- Keeps an actuator's sliding rod from touching the metal cap around it.
- Rod: 28.6 mm, polished stainless steel, up to 19 mm/s over 350 mm, lightly greased.
- Seat: an internal groove in the cap, 31.8 mm across and 7.8 mm wide, concentric with the rod. The bore on both sides of the groove is 29.2 mm, and the part has to go in through it by hand.
- Side load: up to about 400 N, from the actuator's weight and the play in its guides.
- −30 to +70 °C. A wiper and a seal in front keep water and grit away.
- One per actuator, 20,000 a year.

The bush has to pass a 29.2 mm bore and then fill a 31.8 mm groove, so it must be springy and split. Moulded acetal does both and slides well on polished steel.

It is 1.5 mm thick and 7.5 mm long, with a 28.8 mm bore. Under 400 N the pressure is 400 / (28.6 x 7.5) = 1.9 MPa, which is low for acetal.

One slit, 1.5 mm wide, runs the full length. To go in, the bush must shorten its outer circumference by π x 2.6 = 8 mm. The slit gives the first 1.5 mm, and then the ends slide over each other as the bush is coiled up. In the groove it springs open. Once fitted, the slit also takes up the growth in heat, about 0.5 mm round the ring for 50 °C, so the bush does not close on the rod.

The part in build123d (millimetres):

```python
"""Guide bush. Slit, so that it springs into its groove."""

from build123d import *

ROD_D = 28.6
GUIDE_GROOVE, GUIDE_L, GUIDE_SLIT = (31.8, 2.5, 10.3), 7.5, 1.5


def circles(d, z=0, places=((0, 0),)):
    with BuildSketch(Plane.XY.offset(z)) as sketch:
        with Locations(*places):
            Circle(d / 2)
    return sketch.sketch


def make_ring(bore, outside, height):
    with BuildPart() as part:
        extrude(circles(outside), height)
        Hole(bore / 2)
    return part.part


with BuildPart() as part:
    add(make_ring(ROD_D + 0.2, GUIDE_GROOVE[0], GUIDE_L))
    Box(ROD_D, GUIDE_SLIT, GUIDE_L, align=(Align.MAX, Align.CENTER, Align.MIN), mode=Mode.SUBTRACT)

result = part.part
```
